- Holds the rear ends of seven tube burners in a grill, so that each can be unfastened from above and lifted out.
- Datum: the fire face of the firebox's rear wall, at the height of the burners' axes and midway along the wall.
- Burners lie at a pitch of 151.5 mm, the middle one at the datum. Each ends in a flat tail 2 mm thick, centred on the axis, with a 5.5 mm hole 22.8 mm in front of the wall.
- The rear wall is flat 1.2 mm stainless sheet here.
- Each tail bears down with about 2 N and is the burner's fixed point; the burner grows forward from it.
- Temperature to about 300 °C, with fat and washing water.
- 1,200 a year.

Seven tails need one straight seat, 1 mm below the burners' axes. A single angle gives it: 1.2 mm stainless 304, laser cut and folded once, so the seven holes keep their pitch from the cutting.

The seat is 31 mm deep, which leaves 8.2 mm from each hole's centre to the front edge. It is 960 mm long and runs 25.5 mm past the outer burners' axes. A 20 mm flange turns down against the rear wall and is spot welded to it, so the rail does not have to span anything.

The 6.4 mm holes take M5 clinch nuts from below. A cook can then free a burner with one screw from above, with no loose nut to hold under a hot, greasy rail.

CAD program (CadQuery, mm):

```python
"""Burner rail. The origin is on the rear wall's fire face, level with the seat's top: 1 mm below the burners' axes."""

import cadquery as cq

T = 1.2
CLINCH = {5: (6.4, 8.7, 2), 6: (8.7, 11, 4)}    # clinch nuts: shank, body, height
WALL_Y = 215
PITCH = 151.5
BURNER_X = [PITCH * i for i in range(-3, 4)]
MOUTH_Y = -245
BURNER_L = 446
TAIL_HOLE = 10
BURNER_RAIL_X, BURNER_RAIL_W = 480, 31

TAIL_SCREW_Y = MOUTH_Y + T + BURNER_L - TAIL_HOLE

result = (
    cq.Workplane("YZ")
    .moveTo(0, -20)
    .lineTo(0, -2 * T)
    .tangentArcPoint((-2 * T, 0), relative=False)
    .lineTo(-BURNER_RAIL_W, 0)
    .lineTo(-BURNER_RAIL_W, -T)
    .lineTo(-2 * T, -T)
    .tangentArcPoint((-T, -2 * T), relative=False)
    .lineTo(-T, -20)
    .close()
    .extrude(BURNER_RAIL_X, both=True)
    .copyWorkplane(cq.Workplane("XY"))
    .pushPoints([(x, TAIL_SCREW_Y - WALL_Y) for x in BURNER_X])
    .hole(CLINCH[5][0])
)
```
